This plate is the base of a 120 kg indoor robot, 300 a year. With x from the centre line and y forward, tyres 170 × 40 mm turn at x ±183, y 20, with hubs reaching x ±214, and swing arms 25 mm wide pass through at x ±141, between about y −30 and 90, with 39 mm spring seats on them at y 20. It carries four castors (±108, −230 and ±162, 267; M6 press-in studs on 73 × 45 mm), two pivot blocks (M6 at ±110.4, y 133 and 167), two spring bridges (M8 at ±141, y −100 and 190) and square 25.4 mm steel posts at x ±122, y −293, −140 and 222. The arms' rebound buffers are bolted on at ±141, −52 (M6), the skirt hangs below on 4.2 mm tapping screws at ±146, −300, ±204, −128 and ±308, 215, and the motor leads come up through grommets in 14 mm holes at ±113, 112. A 200 × 330 mm battery lies on it, centred on y 40, with electronics around it. A front castor may take 600 N when the robot rocks. Surrounding covers limit the plan to corners (±169, −334), (±354, 255) and (±317, 346), and need backing when knocked.

Steel posts must be welded on, so the plate is S235, laser-cut in one piece from 4.76 mm sheet. The front castor's wheel can stand 84 mm from its post: 600 N × 84 mm on a strip 120 mm wide gives about 111 MPa, under half of yield.

Each wheel opening leaves 5 mm behind the tyre and 4 mm outside the hub. It narrows inward to x 119, just enough for the spring seat. Under the battery a 150 × 280 mm window saves 1.6 kg and leaves a 25 mm ledge all round.

The plate is thick enough to tap, so battery tray, electronics and circuit board screw straight into M5, M4 and M3 threads without nuts below. At the front corners the outline comes within about 3 mm of the covers, so that its edge backs them against knocks. Four slots take the tabs of further cover rests.

CAD program (build123d, mm):

```python
"""Chassis plate."""

import math
from build123d import *

SHEET = 1.9
PLATE = 3.04
HEAVY = 4.76
SKIN = 3
SEAM = 0.5
CLEAR = {3: 3.4, 4: 4.5, 5: 5.5, 6: 6.6, 8: 9}  # ISO 273, medium
CASTOR_H = 104
SLOT_Z = 368
TOWER_Z = 500
CHASSIS_Z = CASTOR_H + HEAVY
FOOT_Z = TOWER_Z - SKIN
BENCH_Z = FOOT_Z + PLATE
REAR_X, BASE_X, FRONT_X = 186, 356, 318  # the flanks stand plumb
REAR_Y, WIDEST_Y, FRONT_Y = -355, 255, 350
BASE = [(REAR_X, REAR_Y), (BASE_X, WIDEST_Y), (FRONT_X, FRONT_Y)]
FLANK_ANGLE = math.atan2(BASE_X - REAR_X, WIDEST_Y - REAR_Y)
KNEE_US = (255, 450)
KNEE_TAB = (38, 54)
SKIRT_BOSSES = [(146, -300), (204, -128), (308, 215)]
AXLE_Y = 20
CASTOR_XS = (108, 162)
CASTOR_YS = (-230, 267)
CASTOR_HOLES = (73, 45)
ARM_X = 141
ARM_T = 25
ARM_REACH = 130
PIVOT_Y = AXLE_Y + ARM_REACH
BUSH_FLANGE = (22, 2)
END_PLAY = 0.2
BUSH_X = ARM_T / 2 + BUSH_FLANGE[1]
BLOCK = (31.75, 50, 50.8)
BLOCK_PITCH = 34
BLOCK_X = ARM_X - BUSH_X - END_PLAY - BLOCK[0] / 2
REBOUND_Y = -52
BRIDGE_YS = (-72, 162)
BRIDGE_SCREW = 28
CHASSIS = [(158, -326), (351, 254), (314, 345.5)]  # its edge backs the covers
WHEEL_WELL = [(119, -34), (155, -34), (155, -70), (218, -70), (218, 112), (155, 112), (155, 96), (119, 96)]
CHASSIS_WINDOW = (150, 280)
LEAD_HOLE = (113, 112)
GROMMET_HOLE = 14
BATTERY = (200, 330, 170)
BATTERY_Y = 40
STRAP_W = 60
STRAP_FOOT = 30
TRAY_SCREW = (75, -177)
EAR = 12
SLIDE_Z = SLOT_Z + SHEET
UNITS = {
    "Servo driver": ((97, 130, 32), "y", 8, (252, 225, CHASSIS_Z)),
    "Display converter": ((97, 130, 38), "y", 3, (-252, 225, CHASSIS_Z)),
    "Logic converter": ((74, 60, 32), "x", 3, (0, -184, CHASSIS_Z)),
    "Main contactor": ((40, 40, 55), "y", 4, (-178, -156, CHASSIS_Z)),
    "Drive contactor": ((40, 40, 55), "y", 4, (178, -156, CHASSIS_Z)),
    "Main fuse": ((70, 24, 24), "x", 3, (-157, 322, CHASSIS_Z)),
    "Computer": ((120, 130, 45), "y", 5, (0, -200, SLIDE_Z)),
    "Inertial unit": ((30, 30, 14), "y", 1, (84, AXLE_Y, SLOT_Z)),
    "Media player": ((110, 100, 30), "y", 6, (0, 105, BENCH_Z)),
    "Network switch": ((70, 100, 26), "y", 4, (-150, 100, BENCH_Z)),
    "Router": ((70, 100, 26), "y", 4, (150, 100, BENCH_Z)),
    "Amplifier": ((80, 44, 22), "x", 3, (0, 205, BENCH_Z)),
    "Display fuse": ((62, 30, 24), "y", 4, (-125, 0, BENCH_Z)),
}
BOARD_EDGE = 5
STANDOFF_H = 10
POWER_BOARD, POWER_BOARD_AT = (160, 90), (0, -262, CHASSIS_Z + STANDOFF_H)


def both(half):
    """A right half and its mirror image, anticlockwise."""
    return [*half, *[(-x, y) for x, y in reversed(half)]]


def grid(dx, dy, x=0, y=0):
    return [(x + i * dx / 2, y + j * dy / 2) for i in (-1, 1) for j in (-1, 1)]


def frame(origin, z_dir, x_dir):
    return Location(Plane(origin, x_dir, z_dir))


def point(place, *local):
    return (place * Pos(*local)).position


def pair(*places):
    """Each place on the left and on the right, for pieces that are their own mirror image."""
    out = []
    for place in places:
        right = Plane(place)
        origin, x_dir, z_dir = [Vector(-v.X, v.Y, v.Z) for v in (right.origin, right.x_dir, right.z_dir)]
        out += [frame(origin, z_dir, -x_dir), place]
    return out


def ear_holes(size, way):
    """Screw holes in the two ears of a bought unit: two in each where there is room."""
    along, across = size[:2] if way == "x" else size[1::-1]
    spots = [(s * (along + EAR) / 2, t) for s in (-1, 1) for t in ((-across / 3, across / 3) if across > 80 else (0,))]
    return spots if way == "x" else [(t, s) for s, t in spots]


def unit_holes(z):
    return [(at[0] + x, at[1] + y) for size, way, _, at in UNITS.values() if at[2] == z for x, y in ear_holes(size, way)]


def board_holes(size, at=(0, 0)):
    return grid(size[0] - 2 * BOARD_EDGE, size[1] - 2 * BOARD_EDGE, *at[:2])


FLANK_WAY, FLANK_OUT = Vector(math.sin(FLANK_ANGLE), math.cos(FLANK_ANGLE)), Vector(math.cos(FLANK_ANGLE), -math.sin(FLANK_ANGLE))
FLANK = frame(BASE[0], FLANK_OUT, FLANK_WAY)


def plan(place, *local):
    return tuple(point(place, *local))[:2]


CASTORS = [(s * x, y) for x, y in zip(CASTOR_XS, CASTOR_YS) for s in (-1, 1)]
CASTOR_STUDS = [spot for castor in CASTORS for spot in grid(*CASTOR_HOLES, *castor)]
BLOCK_SCREWS = grid(2 * BLOCK_X, BLOCK_PITCH, 0, PIVOT_Y)
BRIDGE_SCREW_YS = (BRIDGE_YS[0] - BRIDGE_SCREW, BRIDGE_YS[1] + BRIDGE_SCREW)
BRIDGE_SCREWS = [(s * ARM_X, y) for s in (-1, 1) for y in BRIDGE_SCREW_YS]
STRAP_Y = BATTERY[1] / 2 + SEAM
STRAP_SCREWS = both([(STRAP_W / 4, STRAP_Y + STRAP_FOOT * 2 / 3)])
KNEES = pair(*[FLANK * Pos(u, CHASSIS_Z) for u in KNEE_US])


def outline(points, radius=0):
    """A flat face through points, with rounded corners."""
    face = Face(Wire.make_polygon(points))
    face = face if face.normal_at().Z > 0 else Face(Wire.make_polygon(points[::-1]))
    return face.fillet_2d(radius, face.vertices()) if radius else face


def holes(points, d):
    """Round holes in the open sketch."""
    with Locations(*points):
        Circle(d / 2, mode=Mode.SUBTRACT)


with BuildPart() as plate:
    with BuildSketch():
        add(outline(both(CHASSIS), 12))
        for s in (-1, 1):
            add(outline([(s * x, y) for x, y in WHEEL_WELL], 5), mode=Mode.SUBTRACT)
        with Locations((0, BATTERY_Y)):
            RectangleRounded(*CHASSIS_WINDOW, 20, mode=Mode.SUBTRACT)
        for knee in KNEES:
            slot = both([(HEAVY / 2 + 0.2, 0.2 - KNEE_TAB[0]), (HEAVY / 2 + 0.2, -0.2 - KNEE_TAB[1])])
            add(outline([plan(knee, x, 0, z) for x, z in slot]), mode=Mode.SUBTRACT)
        holes(CASTOR_STUDS, 6)
        holes(BLOCK_SCREWS + both([(ARM_X, REBOUND_Y)]), CLEAR[6])
        holes(both(SKIRT_BOSSES), CLEAR[4])
        holes(both([LEAD_HOLE]), GROMMET_HOLE)
        holes(BRIDGE_SCREWS, CLEAR[8])
        holes([(x, y + BATTERY_Y) for x, y in STRAP_SCREWS + both([TRAY_SCREW])], 5)
        holes(unit_holes(CHASSIS_Z), 4)
        holes(board_holes(POWER_BOARD, POWER_BOARD_AT), 3)
    extrude(amount=HEAVY)

result = plate.part
```
